The body of a small pipe crawler has end caps 4 mm thick, joined by thin plates. On each flat edge of a cap, one part must hold two plates down and keep a linkage's peg in its notch.

Measured from the middle of the cap's edge face:
- M1.6 threads in the cap at 7.5 mm to either side.
- Two plates, 0.8 mm thick, lie on the face. Their near edges are 2.5 mm to either side.
- Between them is a notch 4.6 mm wide. The peg's top lies 0.2 mm below the face.
- The peg may rise by about 0.2 mm, but must never be clamped, though the plates' thickness scatters.
- Lifting the robot by one track end pushes the peg outward with up to 9 N.
- Dry indoor use; 60 a year.

Two jobs meet here, clamping and retaining, so I make one strip with a tongue. It is milled from 6061: tongue side first, then faced in soft jaws.

The strip is 21 × 4 × 1 mm, as wide as the cap is thick, with 1.8 mm holes over the two threads. The tongue is 4.4 mm wide, which leaves 0.3 mm to each plate. It stands 0.8 mm proud, as deep as the plates are thick. Its end is therefore level with the cap's face, and the peg keeps its 0.2 mm. A thinner plate takes from that room before anything jams.

Two more 1.8 mm holes lie 4 mm from the middle. They leave the weakest section, 2.2 mm wide. With 9 N in the middle of the 15 mm span, the moment there is 4.5 × 3.5 = 16 Nmm, or 43 MPa. That is far below the alloy's yield.

The part in build123d (millimetres):

```python
"""Strap. It clamps two plates to a cap, and its tongue shuts the linkage's peg in.

Z points away from the cap; z = 0 is the strip's underside on the plates, 0.8 mm above the cap's edge face.
"""

from build123d import *

SMALL_CLEAR = 1.8
CAP_T = 4
CAP_R = 9
PEG = 4.6
PLATE_T = 0.8
STRAP_L, STRAP_T, STRAP_CORNER, TONGUE_W = 21, 1, 0.5, 4.4
STRAP_SCREWS_X, STRAP_HOLES_X = (-7.5, 7.5), (-4, 4)
TONGUE_ROOM = 0.2  # over the peg, for the scatter of the plates' thickness
SHAFT_R = 6.5
HANGING = (Align.CENTER, Align.CENTER, Align.MAX)


def strap_outline():
    with BuildSketch() as outline:
        RectangleRounded(STRAP_L, CAP_T, STRAP_CORNER)
    return outline.sketch


TONGUE_H = CAP_R + PLATE_T - SHAFT_R - PEG / 2 - TONGUE_ROOM

with BuildPart() as strap:
    extrude(strap_outline(), STRAP_T)
    Box(TONGUE_W, CAP_T, TONGUE_H, align=HANGING)
    with Locations(*[(x, 0) for x in STRAP_SCREWS_X + STRAP_HOLES_X]):
        Hole(SMALL_CLEAR / 2)

result = strap.part
```
